A geared drive of about 225 kg stands on two of these, side by side on a machine bed. Each joins the gearbox housing to the bed. Sizes along the part are from its middle.
- The housing's sole is 74 mm wide and must sit 45 mm above the bed.
- In the sole are two M20 threads, 31 mm deep, at ±78 mm.
- The bed has M24 bolts at ±150 mm, tightened from above. Up to 230 mm above the bed, the housing reaches out to ±123 mm at most.
- The underside must lie flat on the bed.
- Load: up to 22 kN of pull at one M20 thread, varying with the drive's torque.
- Oil, dust and cleaning water in a factory hall.
- 600 a year.

The part is a spacer with four holes, so flat bar is enough: S235, 85 x 45 mm, 360 mm long, milled and painted. A casting would need a pattern and still have both faces milled.

The M24 holes are 26 mm wide. At 150 mm from the middle, a 44 mm washer clears the housing by 5 mm and still lies wholly on the bar. The M20 screws come from below, and their 20 mm heads sit in counterbores 33 mm wide and 22 mm deep, so nothing touches the bed. That leaves 23 mm of steel under each head, and an M20 x 50 reaches 27 mm into the iron.

If the nearest M24 bolt held the whole 22 kN, the bar would bend over 72 mm. Through the counterbore that is 22,000 x 72/18,300 = 87 MPa, well under yield. The upper outside edges have a 2 mm chamfer, and the corners a 5 mm radius.

The model, in CadQuery:

```python
"""Foot rail."""

import cadquery as cq

RAIL_H = 45
CLEARANCE = {3: 3.4, 4: 4.5, 5: 5.5, 6: 6.6, 8: 9, 10: 11, 12: 13.5, 20: 22}
RAIL_W = 85
RAIL_L = 360
RAIL_CORNER = 5
RAIL_EDGE = 2
FOOT_HOLE, FOOT_Y, RAIL_SCREW_Y, RAIL_SINK_D, RAIL_SINK = 26, 150, 78, 33, 22  # holes for M24


rail = (
    cq.Workplane("XY")
    .box(RAIL_W, RAIL_L, RAIL_H, centered=(True, True, False))
    .edges("|Z")
    .fillet(RAIL_CORNER)
    .faces(">Z")
    .chamfer(RAIL_EDGE)
    .faces(">Z")
    .workplane(origin=(0, 0, 0))
    .pushPoints([(0, FOOT_Y), (0, -FOOT_Y)])
    .hole(FOOT_HOLE)
    .faces("<Z")
    .workplane(origin=(0, 0, 0))
    .pushPoints([(0, RAIL_SCREW_Y), (0, -RAIL_SCREW_Y)])
    .cboreHole(CLEARANCE[20], RAIL_SINK_D, RAIL_SINK)
)

result = rail
```
